Design the large gear that turns the hollow input of a robot's base reducer.

- Datum: the input's flange face, height 0, on the turning axis.
- The flange is 160 mm across, with a 119.96 mm spigot 5 mm high and six M8 threads, 18 mm deep, on a 140 mm circle.
- A cable sleeve of 100 mm diameter passes through the middle.
- Mating pinion: module 3, 19 teeth, 20° pressure angle, 150 mm from the axis. Its teeth run from −2 to 26 mm.
- Room: 330 mm across; the roof is at 30 mm.
- Torque on this gear: 149 N m rated, 317 N m peak, both ways, at up to 790 rpm.
- Runs in grease. The robot must position accurately, so play and noise matter.
- Yearly need: 120.

The centre distance fixes the teeth: 2 × 150 / 3 − 19 = 81, so the pitch circle is 243 mm.

At peak the tooth force is 317 / 0.1215 = 2,610 N. On a 24 mm face that gives about 730 MPa of contact pressure, too much for soft steel over a long life. So the gear is 16MnCr5, turned, hobbed and case-hardened. Bore and flanks are ground afterwards, since hardening distorts them and the drive needs little play.

The 24 mm face lies inside the pinion's 28 mm, with 2 mm to spare at each side.

A plain 120 mm bore centres the gear on the spigot and clears the sleeve by 10 mm all round. Six M8 screws hold it; their heads sink into 9 mm counterbores, so nothing stands up towards the roof. The body is a flat disc without a hub, with three 6.6 mm tooling holes.

The part in CadQuery (millimetres):

```python
"""Centre gear."""

from math import acos, cos, pi, radians, sin, tan
import cadquery as cq

LEAD_IN = 0.5
TOOLING = 6.6  # holes that hold the gear on its fixture

BACKLASH = 0.035
PRESSURE = radians(20)
ROOT_FILLET = [(1.15, 0.41), (1.25, 0.22)]  # depth and half width of the gap, in modules

TURN_MODULE, TURN_TEETH = 3, 81
FACE = 24
SUN_PILOT = 120


def half_tooth(module, teeth, r, play=BACKLASH):
    """Half the angle that an involute tooth takes at radius r."""
    slope = acos(min(module * teeth / 2 * cos(PRESSURE) / r, 1))
    return (pi / 2 - play) / teeth + tan(PRESSURE) - PRESSURE - tan(slope) + slope


def tooth_gap(module, teeth, height):
    """The gap that follows the tooth on +x."""
    pitch = module * teeth / 2
    foot, tip, middle = max(pitch * cos(PRESSURE), pitch - module), pitch + 1.1 * module, pi / teeth

    def at(r, angle):
        return r * cos(angle), r * sin(angle)

    near, far = (
        [at(r, middle + side * (middle - half_tooth(module, teeth, r))) for r in (foot, (foot + tip) / 2, tip)]
        for side in (-1, 1)
    )
    near_root, far_root = (
        [at(pitch - down * module, middle + side * wide * module / (pitch - module)) for down, wide in ROOT_FILLET]
        for side in (-1, 1)
    )
    return (
        cq.Workplane("XY")
        .moveTo(*near[0])
        .threePointArc(near[1], near[2])
        .lineTo(*at(tip + module, middle))
        .lineTo(*far[2])
        .threePointArc(far[1], far[0])
        .threePointArc(far_root[0], far_root[1])
        .lineTo(*near_root[1])
        .threePointArc(near_root[0], near[0])
        .close()
        .extrude(height)
    )


blank = (
    cq.Workplane("XY")
    .circle(TURN_MODULE * (TURN_TEETH + 2) / 2)
    .circle(SUN_PILOT / 2)
    .extrude(FACE)
    .edges("%CIRCLE")
    .chamfer(LEAD_IN)
)

# screw holes
blank = (
    blank.faces(">Z")
    .workplane(origin=(0, 0, 0))
    .polarArray(140 / 2, 0, 360, 6)
    .cboreHole(9, 15, 9)
)

# tooling holes
blank = (
    blank.faces(">Z")
    .workplane(origin=(0, 0, 0))
    .polarArray(200 / 2, 30, 360, 3)
    .hole(TOOLING)
)

gap = tooth_gap(TURN_MODULE, TURN_TEETH, FACE).val()
gaps = (
    cq.Workplane("XY")
    .polarArray(0, 0, 360, TURN_TEETH)
    .eachpoint(lambda place: gap.moved(place))
)

result = blank.cut(gaps)
```
